To repeat a line width, an airbrush user sets how far the paint needle can draw back, anywhere from 0 to 2.3 mm, and the setting mustn't drift. This piece does that from the handle's tail end, which is the datum: a 5.4 mm bore runs 10.7 forward, an M5 x 0.5 thread lies from 11.2 to 17.6, and a 6 mm bore follows. The nut to be stopped has a 4 mm rear face that rests 34.75 in and can arrive with 80 N; the needle's 1.2 mm tail sticks out 21.9 behind it. Bare fingers turn the piece, it shows at the end of the tool and should look bright, and 200,000 are made a year.

It is one long screw, turned from brass and chromed.

At full stroke its front end lies 32.45 mm in, 2.3 mm behind the nut. With a 0.5 mm pitch, 4.6 turns close that gap, so an eighth of a turn changes the stroke by only 0.06 mm. The knob stands 3.65 mm clear of the handle and still has 1.3 mm left when the stroke is zero.

A 2 mm bore, 24 mm deep, takes the needle's tail with 2.1 mm to spare when nut and screw touch.

The fine thread holds against the nut's push. A 3.5 x 1 mm O-ring in a 3.8 mm groove rubs in the handle's 5.4 mm bore, squeezed by about a sixth, so that the screw doesn't creep when the tool is handled. The knurled knob is 7.7 mm across and 5.2 mm long, with a rounded end.

The part in FreeCAD (millimetres):

```python
"""Stop screw, from its front end (z = 0) rearward to its knob; at full stroke the handle's tail end lies at z = 32.45."""

from math import cos, pi, radians, sin, tan
import FreeCAD as App
import Part
from FreeCAD import Vector


def rise(d, z, edge=0.2):
    """The chamfered front end of a diameter."""
    return [(d - 2 * edge, z), (d, z + edge)]


LEAD = 0.35  # chamfer that starts a fine thread
KNURL_DEPTH = 0.25  # of the straight knurl on the knob
LINE_W = 0.4  # ring lines are as wide as the narrowest blade
HANDLE_TAIL_D = 5.4
HANDLE_TAP_D = 5
STOP_L, STOP_NOSE_D, STOP_SHANK_D, KNOB_R = 41.3, 4.3, HANDLE_TAIL_D - 0.1, 1.6
STOP_THREAD_D, STOP_THREAD_START, STOP_THREAD_END = HANDLE_TAP_D, 15, 24.2
STOP_RELIEF_END = STOP_THREAD_END + 0.8
# grooves: diameter, start, end
STOP_RELIEF = (STOP_NOSE_D, STOP_THREAD_END, STOP_RELIEF_END)
STOP_GROOVE = (3.8, 26.6, 28)
STOP_BORE_D, STOP_BORE_DEPTH, STOP_BORE_POINT = 2, 24, 118  # point: the drill's angle
KNOB_KNURL_D, KNOB_KNURL_START, KNOB_KNURL_TEETH = 7.7, STOP_L - 5.2, 24
KNOB_GROOVES = [(KNOB_KNURL_D - 2 * KNURL_DEPTH, KNOB_KNURL_START + z, KNOB_KNURL_START + z + LINE_W) for z in (1.4, 2.8)]
STOP_FRONT = [*rise(STOP_NOSE_D, 0), *rise(STOP_THREAD_D, STOP_THREAD_START, LEAD),
              *rise(STOP_SHANK_D, STOP_RELIEF_END, 0.15), (STOP_SHANK_D, KNOB_KNURL_START), *rise(KNOB_KNURL_D, KNOB_KNURL_START)]

knob_r = KNOB_KNURL_D / 2
arc_start = Vector(knob_r, 0, STOP_L - KNOB_R)
arc_mid = Vector(knob_r - KNOB_R + KNOB_R * cos(pi / 4), 0, STOP_L - KNOB_R + KNOB_R * sin(pi / 4))
arc_end = Vector(knob_r - KNOB_R, 0, STOP_L)
front = Part.makePolygon([Vector(0, 0, 0)] + [Vector(d / 2, 0, z) for d, z in STOP_FRONT] + [arc_start])
arc = Part.Arc(arc_start, arc_mid, arc_end).toShape()
back = Part.makePolygon([arc_end, Vector(0, 0, STOP_L), Vector(0, 0, 0)])
profile = Part.Wire(front.Edges + [arc] + back.Edges)
screw = Part.Face(profile).revolve(Vector(0, 0, 0), Vector(0, 0, 1), 360)

for d, start, end in [STOP_RELIEF, STOP_GROOVE, *KNOB_GROOVES]:
    base = Vector(0, 0, start)
    ring = Part.makeCylinder(KNOB_KNURL_D, end - start, base).cut(Part.makeCylinder(d / 2, end - start, base))
    screw = screw.cut(ring)

bore_r = STOP_BORE_D / 2
bore = Part.makeCylinder(bore_r, STOP_BORE_DEPTH).fuse(
    Part.makeCone(bore_r, 0, bore_r / tan(radians(STOP_BORE_POINT / 2)), Vector(0, 0, STOP_BORE_DEPTH))
)
screw = screw.cut(bore)

# the flutes are as deep as the knob's grooves, so they run only between them
starts = [KNOB_KNURL_START] + [end for d, start, end in KNOB_GROOVES]
ends = [start for d, start, end in KNOB_GROOVES] + [STOP_L]
flutes = []
for start, end in zip(starts, ends):
    corners = [
        Vector(knob_r + KNURL_DEPTH, 0, start),
        Vector(knob_r, KNURL_DEPTH, start),
        Vector(knob_r - KNURL_DEPTH, 0, start),
        Vector(knob_r, -KNURL_DEPTH, start),
    ]
    flute = Part.Face(Part.makePolygon(corners + corners[:1])).extrude(Vector(0, 0, end - start))
    for i in range(KNOB_KNURL_TEETH):
        flutes.append(flute.rotated(Vector(0, 0, 0), Vector(0, 0, 1), i * 360 / KNOB_KNURL_TEETH))

result = screw.cut(Part.makeCompound(flutes))
Part.show(result)
```
